The wrist of a rover's arm pitches between two forearm plates, and on the side away from the drive this piece is both its pivot and the carrier of the angle encoder's magnet. Counted outward from the wrist block's side face, which is 42 mm wide with a 10 mm bore on the axis and two M5 threads on a 29 mm circle, a flanged ball bearing (12 mm bore, 6 mm wide) begins at 4.5 mm, the plate ends at 11 mm, and the outer face of the magnet, 6 mm across and 3 mm thick, must lie at 15 mm. The wrist swings 90° each way and the bearing takes up to 400 N; one is made a year, for use in dust.

A steel pivot would draw the magnet's field away from the encoder, so this one is aluminium. The load is small: 400 N at the bearing's middle, 3 mm from the step, makes 7 MPa in the 12 mm journal. I still choose 7075, because the ring is pressed on and a harder seat scores less.

There is little depth before the bearing. A 42 mm flange, 4 mm thick, takes two countersunk M5, whose heads vanish in it. Next comes a 0.5 mm step of 15 mm diameter that touches the inner ring only and keeps the flange off the bearing's outer part. A 1.7 mm pilot on the back centres the piece in the block, so the screws needn't.

The journal runs on to 15 mm, and a pocket in its end, 6.1 mm wide and 3 mm deep, holds the glued magnet flush. Turning from both ends gives every diameter.

CAD program (OpenSCAD, mm):

```openscad
// Encoder trunnion.

$fn = 96;
eps = 0.01;

EDGE = 0.3;  // lead-in chamfer of turned corners
SLIP = 0.04;  // comes off a shaft or spigot that is pushed in by hand
SCREW = 5;
CLEAR = 5.5;
SINK = 2.24;  // ISO 10642 head, in thread diameters
B6901_BORE = 12;
F6901_FLANGE_T = 1.5;  // flange of the flanged one
MAGNET_D = 6;  // the encoders' magnets are magnetised across the diameter
MAGNET_T = 3;
ENCODER_REACH = 4;
FORE_IN = 27;
FORE_T = 5;
FORE_OUT = FORE_IN + FORE_T;
WRIST_BLOCK = 42;
TRUNNION_D = 42;
TRUNNION_T = 4;
TRUNNION_PCD = 29;
TRUNNION_PILOT = [10, 2];
SHOULDER_D = 15;

TRUNNION_SEAT = FORE_IN - F6901_FLANGE_T - WRIST_BLOCK / 2;  // from the block's face to the bearing
end = FORE_OUT + ENCODER_REACH;
length = end - WRIST_BLOCK / 2;

// Half section of the turned piece, radius along x and height along y.
module half_section() {
    pilot_r = (TRUNNION_PILOT[0] - SLIP) / 2;
    pilot_z = 0.3 - TRUNNION_PILOT[1];
    flange_r = TRUNNION_D / 2;
    shoulder_r = SHOULDER_D / 2;
    shoulder_edge = min(EDGE, (TRUNNION_SEAT - TRUNNION_T) / 3);
    shaft_r = B6901_BORE / 2;

    polygon([
        [0, pilot_z],
        [pilot_r - EDGE, pilot_z],
        [pilot_r, pilot_z + EDGE],
        [pilot_r, 0],
        [flange_r - EDGE, 0],
        [flange_r, EDGE],
        [flange_r, TRUNNION_T - EDGE],
        [flange_r - EDGE, TRUNNION_T],
        [shoulder_r, TRUNNION_T],
        [shoulder_r, TRUNNION_SEAT - shoulder_edge],
        [shoulder_r - shoulder_edge, TRUNNION_SEAT],
        [shaft_r, TRUNNION_SEAT],
        [shaft_r, length - EDGE],
        [shaft_r - EDGE, length],
        [0, length]
    ]);
}

// Through hole with a 90 degree countersink, its mouth at z = TRUNNION_T.
module countersink() {
    hole_r = CLEAR / 2;
    sink_r = SINK * SCREW / 2;
    depth = sink_r - hole_r;

    rotate_extrude()
        polygon([
            [0, -eps],
            [hole_r, -eps],
            [hole_r, TRUNNION_T - depth],
            [sink_r + eps, TRUNNION_T + eps],
            [0, TRUNNION_T + eps]
        ]);
}

difference() {
    rotate_extrude() half_section();

    for (a = [0, 180])
        rotate([0, 0, a])
            translate([TRUNNION_PCD / 2, 0, 0])
                countersink();

    translate([0, 0, length - MAGNET_T])
        cylinder(d = MAGNET_D + 0.1, h = MAGNET_T + eps);
}
```
